A servo gearbox drives a carriage along a gantry's beam through a pinion and rack, and this part joins gearbox and carriage. Measure from the beam's side face (outward positive) and its top. The gearbox stands upright on a face 50 mm above the top, with its axis at -52 mm. Its flange is 80 mm square, with a 60 mm pilot and four M6 threads on a 62 mm square, screwed from below. Pinion and hub fill 2 to 38 mm of height. The carriage's plate has its inner face at +36 mm, with four 6.6 mm holes 90 mm apart, at 90 and 120 mm of height, screwed from outside. A shim, 2 mm at its middle size, goes in between to set the mesh. At peak the teeth push 2,000 N along the beam and 730 N apart, 13 mm above the top. We build 30 a year.

One face is level and the other upright, so the bracket is an L, laser-cut from 6 mm S235 and bent once with an 8 mm radius. A welded or milled angle would cost more at 30 a year and gain nothing.

The upright's outer face is at +34 mm, which leaves 2 mm for the shim. It carries four M6 threads, because nobody can reach behind it with a nut. The level leg has a 60.2 mm hole for the pilot and four 6.6 mm holes.

The tooth force that parts the gears acts 77 mm below the lower screws: 730 x 77 = 56,000 N mm. Across the 130 mm width, less two threads, that is about 79 MPa, a third of yield. The push along the beam acts where the teeth meet, 22 mm in from the beam's face and 56 mm from the upright's outer face. It turns the bracket about the vertical with 2,000 x 56 = 112,000 N mm. The screws are 90 mm apart, so each pair takes 1.2 kN. The same moment twists the upright below the screws, with 3 x 112,000 / (118 x 6 x 6) = 79 MPa of shear. Both forces act at once, and bending and twist together come to about 158 MPa, two thirds of yield, so the bracket holds.

The model, in build123d:

```python
"""Drive bracket: x outward from the beam's side face, y along the beam, z up from the level leg's underside, which lies 44 mm above the beam's top.
Y_BRACKET_Z and Y_BRACKET_SCREWS_Z count from the floor, 1450 mm below the beam's top."""

from types import SimpleNamespace as Sizes
from build123d import *

CLEAR = {2: 2.4, 3: 3.4, 4: 4.5, 5: 5.5, 6: 6.6, 8: 9, 10: 11, 12: 13.5, 16: 17.5}
PLATE = 12
Y_SERVO = Sizes(flange=80, rim=10, pilot=60, bolts=62, shaft=20, collar=25, key=6, keyway=2.8, hub=44, gear=76, gear_l=110, motor=80, motor_l=150, encoder=40)
SHIM_T = 2
BLOCK_H = 36
RACK_MODULE = 2
RACK_W = 24
Y_TEETH = 30
Y_PINION_U = -(RACK_W - RACK_MODULE + Y_TEETH * RACK_MODULE / 2)
Y_BRACKET_Z, Y_BRACKET_T, Y_BRACKET_W, Y_BRACKET_H = 1494, 6, 130, 90
Y_BRACKET_V, Y_BRACKET_SCREWS_Z = (-45, 45), (1540, 1570)
Y_BRACKET_SCREWS = [(v, z) for v in Y_BRACKET_V for z in Y_BRACKET_SCREWS_Z]
HIGH = (Align.CENTER, Align.CENTER, Align.MAX)


def square_of(side, at=(0, 0)):
    return [(at[0] + x * side / 2, at[1] + y * side / 2) for x in (-1, 1) for y in (-1, 1)]


def facing(way, at):
    """The plane at that coordinate which looks along way. Spots on it are given as (x, y), (x, z) or (y, z), through on()."""
    normal = Vector([(1 if way[0] == "+" else -1) * (way[1] == k) for k in "xyz"])
    return Plane(origin=[at * (way[1] == k) for k in "xyz"], x_dir=(0, 1, 0) if way[1] == "x" else (1, 0, 0), z_dir=normal)


def on(plane, spots):
    flip = sum(plane.y_dir)
    return [plane.location * Pos(a, b * flip) for a, b in spots]


def holes(plane, spots, d, depth):
    with Locations(*on(plane, spots)):
        Cylinder(d / 2, depth, align=HIGH, mode=Mode.SUBTRACT)


def outline(corners, plane=Plane.XY):
    """A polygon; a corner with a third number is rounded by it."""
    flat = [c[:2] for c in corners]
    turn = sum(a[0] * b[1] - a[1] * b[0] for a, b in zip(flat, flat[1:] + flat[:1]))
    with BuildSketch(plane) as sketch:
        Polygon(*(flat if turn > 0 else flat[::-1]), align=None)
        for c in corners:
            if len(c) > 2:
                fillet(sketch.vertices().sort_by_distance((c[0], c[1], 0))[0], c[2])
    return sketch.sketch


def strip(line, t, r, plane=Plane.XY):
    """The section of a bent sheet, t thick about the middle line, with inside radius r."""
    points = [Vector(*p) for p in line]
    ways = [(b - a).normalized() for a, b in zip(points, points[1:])]
    sides = []
    for side in (1, -1):
        row = []
        for k, p in enumerate(points):
            a, b = ways[max(k - 1, 0)], ways[min(k, len(ways) - 1)]
            q = p + Vector(-a.Y - b.Y, a.X + b.X) * (side * t / 2 / (1 + a.dot(b)))
            row.append((q.X, q.Y, r if a.cross(b).Z * side > 0 else r + t) if 0 < k < len(ways) else (q.X, q.Y))
        sides += row[::side]
    return outline(sides, plane)


def through(spots, d, t=PLATE):
    holes(facing("+z", t), spots, d, t)


t, back = Y_BRACKET_T, BLOCK_H - SHIM_T
with BuildPart() as p:
    extrude(strip([(Y_PINION_U - 43, t / 2), (back - t / 2, t / 2), (back - t / 2, Y_BRACKET_H + 4)], t, 8, Plane.XZ), Y_BRACKET_W / 2, both=True)
    through([(Y_PINION_U, 0)], Y_SERVO.pilot + 0.2, t)
    through(square_of(Y_SERVO.bolts, (Y_PINION_U, 0)), CLEAR[6], t)
    holes(facing("+x", back), [(v, z - Y_BRACKET_Z) for v, z in Y_BRACKET_SCREWS], 6, t)

result = p.part
```
